Each motor pod of a spray drone has a navigation lamp behind a window, and this clear cover lets the light out to the front and sides while keeping water off the motor drive. The pod is a painted aluminium casting, round about an upright axis. It is 86 mm in diameter at a level 1.5 mm below the window's centre, and tapers by 1 degree from there upward and downward. Measured from the window's centre, the opening is 37 mm wide and 7 mm high with round ends; the pod's wall continues for 14 mm above and 15 mm below. The lamp stays behind the wall. Rain, sun, rinsing water and pesticide mist reach the cover, and it is never opened. Four go on every drone, so 4,000 are made a year.

Light has to leave sideways as well as ahead. The lamp sits behind the wall, so the ends of the opening bound its light, and a bulge spreads it no wider than a flush pane would. But a pane set in the opening would have only the edge of the pod's 3 mm wall to be glued to, so the cover lies on the outside. It is a hollow bulge that stands 4 mm out from the pod, with a 2 mm wall that is clear all round.

Polycarbonate is tough and transparent, and 4,000 a year justify a mould. Plain polycarbonate doesn't meet the brief, though: it yellows in the sun, and the solvents in some pesticides craze it. The cover is therefore moulded in a UV-stabilised grade and gets a hard coat about 0.01 mm thick over the whole outside, as on vehicle lamps, which keeps the solvents off the plastic; the back stays bare for the adhesive. The core carries the pod's 86 mm round, so the back fits the pod without machining. The pod's taper leaves a gap of up to 0.2 mm under the rim's upper and lower edges, which the adhesive fills. The sides taper outward, which frees the part from the cavity.

A lower rim, 1.8 mm high, runs round the bulge and widens the footprint to about 49 x 17 mm, within the wall above and below the window. Together with the bulge's own wall it gives a land about 4.5 mm wide for adhesive. That bond is the seal, so the cover needs no screws or gasket. The hollow is slightly larger than the window and doesn't mask it.

The part in FreeCAD (millimetres):

```python
"""Lens. The origin is on the pod's axis, 1 mm below the window's centre; X points out through the window and Z up."""
# UV-stabilised polycarbonate, with a hard coat of about 0.01 over the whole outside; the back stays bare for the adhesive

import FreeCAD as App
import Part
from FreeCAD import Vector

POD_D = 86
LENS_W = 45
LENS_H = 14
LENS_Z = 1
LENS_OUT = 4
LENS_WALL = 2
LENS_RIM = (2.5, 1.8)                          # width and height of the bezel round it


def rod(d):
    """A cylinder on the pod's axis, with its seam at the back, clear of the lens."""
    return Part.makeCylinder(d / 2, 40, Vector(0, 0, -20)).rotated(Vector(0, 0, 0), Vector(0, 0, 1), 180)


def obround(w, h, x):
    """A slot, w overall and h high, square to X at x."""
    a, r = (w - h) / 2, h / 2
    p = lambda y, z: Vector(x, y, LENS_Z + z)
    return Part.Wire([Part.LineSegment(p(-a, -r), p(a, -r)).toShape(),
                      Part.Arc(p(a, -r), p(a + r, 0), p(a, r)).toShape(),
                      Part.LineSegment(p(a, r), p(-a, r)).toShape(),
                      Part.Arc(p(-a, r), p(-a - r, 0), p(-a, -r)).toShape()])


def lens_form(wall, high=None):
    """The lens's outside, or with wall its hollow, or with a negative wall and its height its bezel, before the pod's round is cut from it."""
    prism = Part.makeLoft([obround(LENS_W - 2 * wall - less, LENS_H - 2 * wall - less, x) for x, less in ((30, 0), (50, 3))], True, True)
    return prism.common(rod(POD_D + 2 * (high or LENS_OUT - wall)))


lens = lens_form(0).fuse(lens_form(-LENS_RIM[0], LENS_RIM[1]))
lens = lens.cut(lens_form(LENS_WALL))
lens = lens.cut(rod(POD_D))

result = lens
Part.show(result)
```
